The lower headset bearing of a small bike needs its inner race, the one that turns with the fork. Yearly need: 30,000.

It sits on a steel steerer: a seat 26.45 mm across and 7 mm long, above a 30 mm shoulder with a 0.4 mm fillet in the corner. Take that shoulder as zero, upward positive. The race must not creep on its seat. Sixteen caged 5/32 inch balls run on it on a 33.6 mm pitch circle, their centres at 5 mm. The fixed cup comes down over them from above; its inside wall is 37.8 mm across, its rim is at 1 mm and its floor at 7.1 mm.

The bearing carries the front of the bike and, when the wheel hits a kerb, about 1.5 kN sideways. Spray from the front wheel goes straight at it.

This ring needs a hard track and a tight hold on a plain steerer. It is cold headed from 16MnCr5, case hardened 0.3 mm deep, ground on track and bore, then blackened.

The bore is 26.4 mm, which gives 0.05 mm of interference on the seat. A 0.5 mm chamfer at its lower edge clears the steerer's 0.4 mm fillet, so the ring beds on the shoulder and not on the fillet.

The track curves at 2.3 mm against the balls' 2 mm, and they touch it at 45°, so it takes weight from above and knocks from the side. The ring is 6.2 mm high, which leaves 0.9 mm under the cup's floor.

Its lower part spreads to 37 mm. That edge stands inside the cup's wall with about 0.4 mm of gap and is overlapped by 1.9 mm, so spray has to turn upward through a greased slit to reach the balls.

CAD program (CadQuery, mm):

```python
"""Crown race, drawn upside down: Z points down, and the steerer's shoulder lies at Z = 9."""

import math
import cadquery as cq

CROWN_SEAT_D = 26.4
BALL_CONTACT = 45  # tracks curve less than their balls, which touch them at this angle
HEAD_BALL_R = 2
HEAD_TRACK_R = 16.8
HEAD_TRACK_Z = 4
HEAD_CURVE_R = 2.3
RACE_D, RACE_NOSE, RACE_H, RACE_CHAMFER = 37, 2.8, 9, 0.5
HEAD_ROOM = HEAD_CURVE_R - (HEAD_CURVE_R - HEAD_BALL_R) * math.cos(math.radians(BALL_CONTACT))  # from a ball's middle to the walls and floors of its races

nose, top = HEAD_TRACK_R - HEAD_ROOM, HEAD_TRACK_Z + HEAD_ROOM
bore = CROWN_SEAT_D / 2

result = (
    cq.Workplane("XZ")
    .moveTo(bore, RACE_NOSE)
    .lineTo(nose, RACE_NOSE)
    .lineTo(nose, top - HEAD_CURVE_R)
    .tangentArcPoint((HEAD_CURVE_R, HEAD_CURVE_R))
    .lineTo(RACE_D / 2, top)
    .lineTo(RACE_D / 2, RACE_H - 1)
    .tangentArcPoint((-1, 1))
    .lineTo(bore + RACE_CHAMFER, RACE_H)
    .lineTo(bore, RACE_H - RACE_CHAMFER)
    .close()
    .revolve(360, (0, 0, 0), (0, 1, 0))
)
```
